- Guards the air inlet of a compressor cabinet. Fan blades turn about 75 mm behind it.
- Datum: centre of the inlet window, which is 155 mm wide and 190 mm high in a steel panel. The grille is fixed permanently to the back of that panel.
- An air duct is fixed to the grille's back, along bands 100 to 110 mm above and below the centre.
- A switch bracket begins 125 mm to the left of the centre, and the fan motor 15 mm behind the grille.
- Air flow: 4 m³/min, inward. At least 60% of the window must stay open.
- No opening may pass an 8 mm rod.
- 300 a year, in a dry room.

Two demands pull against each other: small openings and a lot of free area. Diamonds on a 7 × 14 mm grid with 1 mm strands settle it. Each opening passes a rod of only about 5.3 mm, yet 71% of the mesh is open, so the air enters at about 3.2 m/s.

I punch the diamonds on a turret press from 0.8 mm DC01 sheet. The strands are then wider than the sheet is thick, which keeps them from twisting under the punch. The same steel as the panel spot-welds easily.

The mesh field is about 167 × 208 mm, so it runs past the window on every side and no plain edge shows. The outline is 190 × 220 mm. That leaves solid borders about 6 mm wide at top and bottom and 12 mm at the sides, for welding to the panel and the duct.

The model, in build123d:

```python
"""Grille."""

import math
from build123d import *

MESH, MESH_COUNT, STRAND = (7, 14), (23, 15), 1
GRILLE, GRILLE_T = (190, 220), 0.8
OPEN = 1 - STRAND * math.hypot(*MESH) / (MESH[0] * MESH[1])
DIAMOND = [(OPEN * MESH[0] / 2, 0), (0, OPEN * MESH[1] / 2), (-OPEN * MESH[0] / 2, 0), (0, -OPEN * MESH[1] / 2)]
MESH_FIELDS = [MESH_COUNT, (MESH_COUNT[0] + 1, MESH_COUNT[1] - 1)]

diamond = Wire.make_polygon(DIAMOND)
mesh = [p * diamond for count in MESH_FIELDS for p in GridLocations(*MESH, *count)]
face = Face(Wire.make_rect(*GRILLE), mesh)
with BuildPart() as grille:
    extrude(face, GRILLE_T, dir=(0, 0, 1))

result = grille.part
```
